We need the fixed tube that leads a robot's cable harness up through its turning waist and keeps the grease out of it. Heights count from the floor of a 90 mm recess in the base, on the waist axis; under it the base has a 64 mm hole. Four M4 threads lie in that floor on a 76 mm circle. From 11 mm up, a reducer with a 64 mm bore stands over the tube, with its underside on the recess's rim; grease must not pass between the two. A gear above it, also with a 64 mm bore, turns round the tube. A 60 x 80 x 8 lip seal turns on it between 124 and 132 mm, at up to 210°/s. A bracket sweeps past at 136 mm. The harness is about 25 mm across, enters from below at a slant and twists through ±170°. We build 3,000 a year.

The seal sets the outside at 60 mm, and its track must be hard and ground, so I turn the piece from C45 tube and harden that length. A 52 mm bore leaves 4 mm of wall and twice the harness's width. The tube ends at 132.5 mm, just past the seal and 3.5 mm under the bracket. A 1 mm chamfer there would be too small to lead the lip on safely: it would leave the end at 58 mm, where seal makers ask for 56 mm on a 60 mm shaft, and the lip might fold as the waist is lowered over the tube. So this chamfer is 2 mm deep and 3.5 mm long (30° to the axis); it starts at 129 mm, still above the lip's line at about 126 mm.

Lower down the outside grows to 63.8 mm, 0.1 mm clear of the reducer's bore all round. A groove with a 60 mm floor holds a 2.5 mm O-ring, squeezed to 2 mm against the 64 mm bore. Above that, the 60 mm outside clears the turning gear by 2 mm all round.

The foot is a flange that fills the 90 mm recess and so centres the tube, 5 mm thick, with four 4.5 mm holes. It leaves 6 mm under the reducer for the 4 mm screw heads. The harness comes in at a slant, so the bore flares from 52 to 59 mm at its mouth.

The part in CadQuery (millimetres):

```python
"""Waist tube."""

import cadquery as cq

CLEARANCE = 4.5  # M4, ISO 273
SLIP = 0.04
# (diameter, z), with the square outer corners chamfered
WAIST_TUBE = [
    (61, 0),
    (88 - SLIP, 0),
    (90 - SLIP, 1),
    (90 - SLIP, 4),
    (88 - SLIP, 5),
    (63.8, 5),
    (63.8, 22.24),
    (62.28, 23),
    (60, 23),
    (60, 129),
    (56, 132.5),
    (53.6, 132.5),
    (52, 131.7),
    (52, 24),
    (53, 14),
    (55.5, 6),
    (58.44, 0.96),
]  # its mouth is flared for the harness, and its end tapered to lead the seal's lip on
WAIST_TUBE_GROOVE = (60, 15.3, 18.7)  # floor and sides, to ISO 3601-2
BOLT_CIRCLE = 76
GRIP = 5

tube = (
    cq.Workplane("XZ")
    .polyline([(d / 2, z) for d, z in WAIST_TUBE])
    .close()
    .revolve(360, (0, 0), (0, 1))
)

floor, start, end = WAIST_TUBE_GROOVE
groove = (
    cq.Workplane("XY", origin=(0, 0, start))
    .circle(floor / 2 + 3)
    .circle(floor / 2)
    .extrude(end - start)
)

holes = (
    cq.Workplane("XY")
    .polarArray(BOLT_CIRCLE / 2, 45, 360, 4)
    .circle(CLEARANCE / 2)
    .extrude(GRIP)
)

result = tube.cut(groove).cut(holes)
```
